- Aims an infrared distance sensor at the floor ahead of an indoor robot, to find the edge of a stair.
- It hangs from a steel plate whose underside is 180 mm above the floor.
- Datum: that underside; −y is the way the sensor looks.
- M4 threads in the plate at x ±12, y −12.
- The sensor's mounting face is centred at y 20.7, 61.6 mm below datum, and looks 18° downward.
- Sensor: M3 screws at ±18.5 mm, put in from behind. Two 7 mm lenses, 14 mm apart, stand 2 mm forward of its mounting face. Weight 4 g.
- The aim must survive years of rolling over door strips.
- 600 a year.

Weight is nothing here; angle is everything. From 118 mm up at 18°, one degree moves the spot on the floor by about 22 mm. I don't want an adjustment that can slip, so the bend itself sets the aim: a flat foot under the plate, and one leg that leans 18° off vertical.

The sensor screws to the back of the leg and looks through it. A 24 × 10 mm window leaves 1.5 mm round the lenses, and in 2 mm sheet they end flush with the front, where the steel shields them. The same 2 mm takes four turns of an M3 thread, so the sensor needs no nuts.

The leg is 46 mm wide, which leaves 3 mm outside each sensor screw, and it ends 10 mm below the sensor's middle. Laser cutting, one bend and tapping in a jig make it, with zinc plating against damp.

The model, in FreeCAD:

```python
"""Fall bracket. Aims a sensor toward -y and down; its origin is over the bend."""

import math
import FreeCAD as App
import Part
from FreeCAD import Vector

SIDES = (1, -1)  # right, left
CLEAR = {3: 3.4, 4: 4.5, 5: 5.5, 6: 6.6}  # clearance holes, ISO 273
FALL_TILT = 18
FALL_T, FALL_W, FALL_FOOT, FALL_LEG, FALL_SEAT, FALL_FEET = 2, 46, 21, 74, 64, [(12, -12), (-12, -12)]
FALL_EARS = 18.5
FALL_LENSES = (24, 10)


def folded(foot, leg, tilt, t, width):
    """Sheet t thick that follows a centre line, bent to an inside radius of t."""
    x = -width / 2
    across = Vector(0, math.cos(tilt), math.sin(tilt)) * (t / 2)
    end = Vector(x, leg * math.sin(tilt), -t / 2 - leg * math.cos(tilt))
    miter = t / 2 * math.tan((math.pi / 2 - tilt) / 2)
    inside, outside = Vector(x, -miter, -t), Vector(x, miter, 0)
    points = [Vector(x, -foot, -t), inside, end - across, end + across, outside, Vector(x, -foot, 0)]
    sheet = Part.Face(Part.makePolygon(points + points[:1])).extrude(Vector(width, 0, 0))
    for corner, radius in ((inside, t), (outside, 2 * t)):
        middle = Vector(0, corner.y, corner.z)
        bend = [e for e in sheet.Edges if e.CenterOfMass.distanceToPoint(middle) < 1e-4]
        sheet = sheet.makeFillet(radius, bend)
    return sheet


def fall_seat():
    """Where a fall sensor lies on the back of its bracket."""
    turn = App.Placement(Vector(0, 0, -FALL_T / 2), App.Rotation(Vector(1, 0, 0), FALL_TILT - 90))
    return turn * App.Placement(Vector(0, FALL_SEAT, FALL_T / 2), App.Rotation())


t, tilt = FALL_T, math.radians(FALL_TILT)
bracket = folded(FALL_FOOT, FALL_LEG, tilt, t, FALL_W)

feet = [Part.makeCylinder(CLEAR[4] / 2, t + 2, Vector(x, y, -t - 1)) for x, y in FALL_FEET]

length, width = FALL_LENSES
window = Part.makeBox(length, width, t + 2, Vector(-length / 2, -width / 2, -t - 1))
upright = [e for e in window.Edges if e.BoundBox.ZLength > t + 1]
window = window.makeFillet(3, upright)
ears = [Part.makeCylinder(3 / 2, t + 2, Vector(s * FALL_EARS, 0, -t - 1)) for s in SIDES]
seat = [tool.transformed(fall_seat().toMatrix()) for tool in [window] + ears]

for tool in feet + seat:
    bracket = bracket.cut(tool)

result = bracket
Part.show(result)
```
